Please design the sole of an artificial foot for slow indoor walking; we need five a year. Datum: the leg's axis where it meets the underside of the load cell above the sole, x toward the toe, y toward the other leg; it is a right foot.

- The load cell is 38 mm wide and runs from x = −33 to 92. It bends as it measures, so the sole may touch it only behind x = 10.
- Three M6 screws from below enter the cell at x = −23.5, y = ±7.5 and at x = −9, y = 0. Each passes through a steel sleeve, 9 mm outside and 11 long. Under the heads lies a 3 mm steel plate, which reaches 7 mm round each screw's centre.
- The floor is 26 mm below the datum. Nothing metal may touch it.
- Worst load: 824 N at x = 146, with the leg leaning 20 degrees forward.
- Foot at most 245 mm long and 70 wide.

The sole is a cantilever from the heel, so I mill it from phenolic laminate plate with the cloth lying flat, along the bending stress.

The top is flat against the cell only up to x = 5, then falls away, so the cell stays free. At x = 30 the leaf is 20 mm thick and 54 wide. The load's upright part is 774 N, 116 mm further forward: 90 N m over 3,590 mm³, or 25 MPa. Toward the ball it thins to about 14 mm, as the moment falls.

The outline widens from 38 mm at the heel to 62 at the ball. A 1.5 mm slot splits the toe and runs out in the arc of its saw.

A recess from below takes the steel plate and the screw heads, which end about 6 mm above the floor. Above the plate 11.1 mm of laminate remains, 0.1 more than the sleeves, so it is clamped before the plate lands on them.

Bare laminate is smooth, and on a polished or wet floor the wearer could slip and fall. So I mill the underside back 2 mm behind x = 0 and from x = 90 to 170, and have 2 mm of rubber glued on there, open at the recess and the slot; the height stays 26 mm. At x = 90 this leaves 14 mm of laminate: 43 N m over 1,890 mm³, or 23 MPa, still below the 25 at x = 30. Toward the arch both cuts run out in ramps 20 mm long, which the rubber fills with a taper: the load stretches the underside, and at a sharp step the stress would peak well above 23 MPa and could start a crack. The bare arch between them stays at least 0.9 mm above the floor.

The part in CadQuery (millimetres):

```python
"""Sole, without the rubber of its tread. The origin lies on the knee axis, 381 mm above the brief's datum; z points up."""

import cadquery as cq

KNEE_Z = 407  # knee axis above the floor
CELL_L = 125
CELL_H = 24
CELL_X, CELL_TOP = 29.5, -357
CELL_FOOT = CELL_TOP - CELL_H
CELL_HOLES = [(53, -7.5), (53, 7.5), (38.5, 0)]
SOLE_HEEL, SOLE_PAD_END = -34, 5
SOLE_TOP = [(30, -384.5), (72, -389.5), (115, -391.5), (140, -389.5), (165, -383), (188, -373)]
SOLE_TOE = [(188, -379), (172, -389), (146, -400.5)]
SOLE_BALL, SOLE_ARCH, SOLE_STRIKE, SOLE_HEEL_FOOT = (102, -KNEE_Z), (24, -404.5), (-10, -KNEE_Z), (SOLE_HEEL, -403)
SOLE_HEEL_FLAT = (-22, -KNEE_Z)
SOLE_HEEL_W, SOLE_WAIST, SOLE_INNER, SOLE_OUTER = 38, (-12, 25), (120, 34), (120, -28)
SOLE_TOE_PLAN = [(156, -24), (176, -10), (185, 11), (178, 27), (152, 33)]
TREAD_T = 2  # rubber under heel and ball, let into the underside
# Side views that bound its room; the third and fourth corners of the heel's, and the last two of the ball's, give the ramps toward the arch
TREAD_HEEL = [(-36, -408), (24, -408), (24, -404.6), (-10, -404.45), (-36, -399)]
TREAD_BALL = [(60, -408), (170, -408), (170, -386), (100, -404.23), (60, -406.7)]
SPLIT_Y, SPLIT_W = 3, 1.5
SPLIT_END, SPLIT_SAW_D = (87.5, -360), 100  # the split runs out in the arc of its saw
SOLE_SLEEVE_D = 9
SOLE_SLEEVE_L = 11
SOLE_PLAY = 0.2
SOLE_NIP = 0.1  # the laminate stands proud of its sleeves, so that the heel plate clamps it before it lands on them
SOLE_LAND = SOLE_SLEEVE_L + SOLE_NIP
HEEL_PLATE_R = 7

SOLE_SCREWS = [(CELL_X - x, y) for x, y in CELL_HOLES]

outline = (  # down to the floor, tread included
    cq.Workplane("XZ")
    .moveTo(SOLE_HEEL, CELL_FOOT)
    .lineTo(SOLE_PAD_END, CELL_FOOT)
    .spline(SOLE_TOP, includeCurrent=True)
    .lineTo(*SOLE_TOE[0])
    .spline(SOLE_TOE[1:] + [SOLE_BALL], tangents=[(-1, -0.7), (-1, 0)], includeCurrent=True)
    .spline([SOLE_ARCH], tangents=[(-1, 0), (-1, 0)], includeCurrent=True)
    .spline([SOLE_STRIKE], tangents=[(-1, 0), (-1, 0)], includeCurrent=True)
    .lineTo(*SOLE_HEEL_FLAT)
    .tangentArcPoint(SOLE_HEEL_FOOT, relative=False)
    .close()
    .extrude(SOLE_INNER[1] + 5, both=True)
)

plan = (
    cq.Workplane("XY", origin=(0, 0, -KNEE_Z - 1))
    .polyline([
        SOLE_INNER,
        SOLE_WAIST,
        (SOLE_HEEL, SOLE_HEEL_W / 2),
        (SOLE_HEEL, -SOLE_HEEL_W / 2),
        (SOLE_WAIST[0], -SOLE_WAIST[1]),
        SOLE_OUTER,
    ])
    .spline(SOLE_TOE_PLAN + [SOLE_INNER], tangents=[(1, 0), (-1, 0)], includeCurrent=True)
    .close()
    .extrude(2 * CELL_H)
)

tread = (  # room for the tread, as deep as the rubber is thick
    cq.Workplane("XZ")
    .polyline(TREAD_HEEL).close()
    .polyline(TREAD_BALL).close()
    .extrude(SOLE_INNER[1] + 5, both=True)
    .cut(outline.translate((0, 0, TREAD_T)))
)

split = (  # split toe
    cq.Workplane("XZ", origin=(0, SPLIT_Y, 0))
    .center(SPLIT_END[0] + CELL_L / 2, SPLIT_END[1])
    .slot2D(CELL_L + SPLIT_SAW_D, SPLIT_SAW_D)
    .extrude(SPLIT_W / 2, both=True)
)

land = cq.Workplane("XY", origin=(0, 0, CELL_FOOT - SOLE_LAND))

# steel sleeves limit the squeeze
sleeves = land.pushPoints(SOLE_SCREWS).circle((SOLE_SLEEVE_D + SOLE_PLAY) / 2).extrude(SOLE_LAND)

# A three-lobed face round the sole's screws
heel_plate = (
    cq.Workplane("XY", origin=(0, 0, CELL_FOOT - SOLE_LAND))
    .polyline(SOLE_SCREWS[::-1])
    .close()
    .offset2D(HEEL_PLATE_R + SOLE_PLAY)
    .extrude(-CELL_H)
)

sole = outline.intersect(plan).cut(tread).cut(split).cut(sleeves).cut(heel_plate)

result = sole
```
